- Inside a steel column, an upright tube 70 mm in diameter and 820 mm long guides a bundle of twisting leads. This part holds it to the column's back wall, at two heights.
- Datum: the wall's inner face. The tube's axis stands 142 mm in front of it.
- A counterweight slides up and down past the tube. Its back comes within 132 mm of the wall, so nothing but the tube may stand further out than that.
- Three leads, 5 to 11 mm thick, run down beside the tube and need tying.
- Loads are small: the leads' twist and knocks in transport.
- 120 a year.

The tube has to be held from behind only, because the counterweight passes in front. A flat plate of 8 mm S235, laser-cut and welded on edge to the wall and the tube, does that with no bracket or screws.

It is 110 mm wide at the wall and narrows to 70 mm at the tube, so the long weld is where the leverage is. A round cut-out of 35.1 mm radius cradles the tube over about a third of its girth, which sets its place before welding. The plate ends 124.5 mm from the wall and leaves the counterweight 7.5 mm.

Two 8 mm holes, halfway out, take the ties for the leads that run down again.

The model, in build123d:

```python
"""Tube stay. The origin is on the tube's axis, at the plate's underside; the wall's inner face is at y = -142."""

import functools
import math
from build123d import *

COLUMN_D = 300
COLUMN_T = 8
FRONT_Y = COLUMN_D / 2
TWIST_D = 70
STAY_T = 8
STAY_FOOT = 110
CUT = Mode.SUBTRACT
CENTRE = [(0, 0)]


def both(x, y=0):
    return [(-x, y), (x, y)]


def spot(u, v, w, axis):
    """The point that lies at (u, v) across an axis and at w along it."""
    return {"z": (u, v, w), "y": (u, w, v), "x": (w, u, v)}[axis]


def rod(d, a, b, at=CENTRE, axis="z", mode=Mode.ADD):
    with Locations(*[spot(u, v, (a + b) / 2, axis) for u, v in at]):
        Cylinder(d / 2, abs(b - a), rotation={"z": (0, 0, 0), "y": (90, 0, 0), "x": (0, 90, 0)}[axis], mode=mode)


def hole(d, a, b, at=CENTRE, axis="z"):
    rod(d, a, b, at, axis, CUT)


def rounding(before, corner, after, r):
    """Start, middle and end of the arc that rounds a corner."""
    u, v = (before - corner).normalized(), (after - corner).normalized()
    half = math.radians(u.get_angle(v)) / 2
    return corner + u * (r / math.tan(half)), corner + (u + v).normalized() * (r / math.sin(half) - r), corner + v * (r / math.tan(half))


def outline(*points):
    """A face through corners (x, y) or (x, y, radius)."""
    p = [Vector(q[0], q[1]) for q in points]
    turns = [rounding(p[k - 1], p[k], p[(k + 1) % len(p)], q[2]) if len(q) > 2 and q[2] else (p[k],) for k, q in enumerate(points)]
    edges = []
    for last, turn in zip(turns[-1:] + turns, turns):
        if (turn[0] - last[-1]).length > 1e-6:
            edges.append(Edge.make_line(last[-1], turn[0]))
        if len(turn) > 1:
            edges.append(Edge.make_three_point_arc(*turn))
    face = Face(Wire(edges))
    return face if face.normal_at().Z > 0 else -face


def named(name, shape):
    shape.label = name
    return shape


def piece(make):
    """Gives a piece the name of its function, and builds it once."""
    return functools.cache(lambda: named(make.__name__[5:].replace("_", " ").capitalize(), make()))


@piece
def make_tube_stay():
    with BuildPart() as p:
        with BuildSketch():
            add(outline(*both(STAY_FOOT / 2, COLUMN_T - FRONT_Y), *both(TWIST_D / 2, -TWIST_D / 4)[::-1]))
            Circle(TWIST_D / 2 + 0.1, mode=CUT)
        extrude(amount=STAY_T)
        hole(8, 0, STAY_T, both(TWIST_D / 2 - 12, -TWIST_D))  # for the ties of the leads that run down again
    return p.part


result = make_tube_stay()
```
